All supply lines of a robot arm enter at the rear of its base. Design the plate that closes this opening and carries the connectors. Quantity is 1,000 a year.

The opening is 110 mm wide and 128 mm high, with four M4 threads on a 106 × 124 mm rectangle in its corners. The face around it allows a plate up to 124 × 148 mm.

It has to take:
- a power socket: 40 mm body, 52 mm square flange, four M3 on a 41 mm square;
- a signal socket: 30 mm body, 38 mm square flange, four M3 on a 30 mm square;
- an M12 user socket and an M12 air union, both with nuts behind;
- an M4 earth stud.

Service staff plug and unplug these with gloves on, and take the plate off to reach backup cells behind it. It must conduct to earth.

I use 3 mm steel sheet, zinc plated: stiff enough for plugs to be pushed and pulled by hand, and conductive for the earth stud. At 3 mm an M3 thread has six turns, so the two large sockets screw straight into the plate from outside. No loose nuts are needed for them behind it.

The plate is 120 × 140 mm with 5 mm corners and four 4.5 mm holes for the base's threads.

The heavy sockets sit side by side in the upper half, in holes of 40.6 and 30.6 mm, with 7 mm between their flanges. The user socket and the air union are below them, 60 mm apart, so a gloved hand can turn either one. Their holes are 12.4 mm. The earth stud has the bottom centre to itself, where a lead can be added without unplugging anything.

The outline and openings are laser-cut. The small threads are drilled in a jig and tapped.

The part in FreeCAD (millimetres):

```python
"""Connector plate. The origin is its centre, on the face that lies against the base. Seen from outside, x points left and y down."""

import FreeCAD as App
import Part
from FreeCAD import Vector

CLEAR = {2.5: 2.9, 3: 3.4, 4: 4.5, 5: 5.5}
PANEL = (120, 140)
PANEL_T = 3
PANEL_SCREWS = (106, 124)
USER_IN_AT, AIR_AT, EARTH_AT = (-30, 30), (30, 30), (0, 46)  # on the connector plate
MAIN = {"at": (-20, -22), "d": 40, "screws": 41}
SIGNAL = {"at": (32, -22), "d": 30, "screws": 30}


def corners(w, h):
    return [(w / 2, h / 2), (-w / 2, h / 2), (-w / 2, -h / 2), (w / 2, -h / 2)]


def pierce(points, d):
    """Cutters for round holes through the plate."""
    return [Part.makeCylinder(d / 2, PANEL_T + 2, Vector(x, y, -1)) for x, y in points]


def receptacle_holes(socket):
    return [(socket["at"][0] + u, socket["at"][1] + v) for u, v in corners(socket["screws"], socket["screws"])]


def connector_plate():
    w, h = PANEL
    blank = Part.makeBox(w, h, PANEL_T, Vector(-w / 2, -h / 2, 0))
    blank = blank.makeFillet(5, [e for e in blank.Edges if e.BoundBox.ZLength > PANEL_T / 2])
    holes = pierce(corners(*PANEL_SCREWS), CLEAR[4])
    for socket in (MAIN, SIGNAL):
        holes += pierce([socket["at"]], socket["d"] + 0.6)
    holes += pierce([USER_IN_AT, AIR_AT], 12.4)
    holes += pierce([EARTH_AT], CLEAR[4])
    holes += pierce(receptacle_holes(MAIN) + receptacle_holes(SIGNAL), 3)
    return blank.cut(holes)


result = connector_plate()
Part.show(result)
```
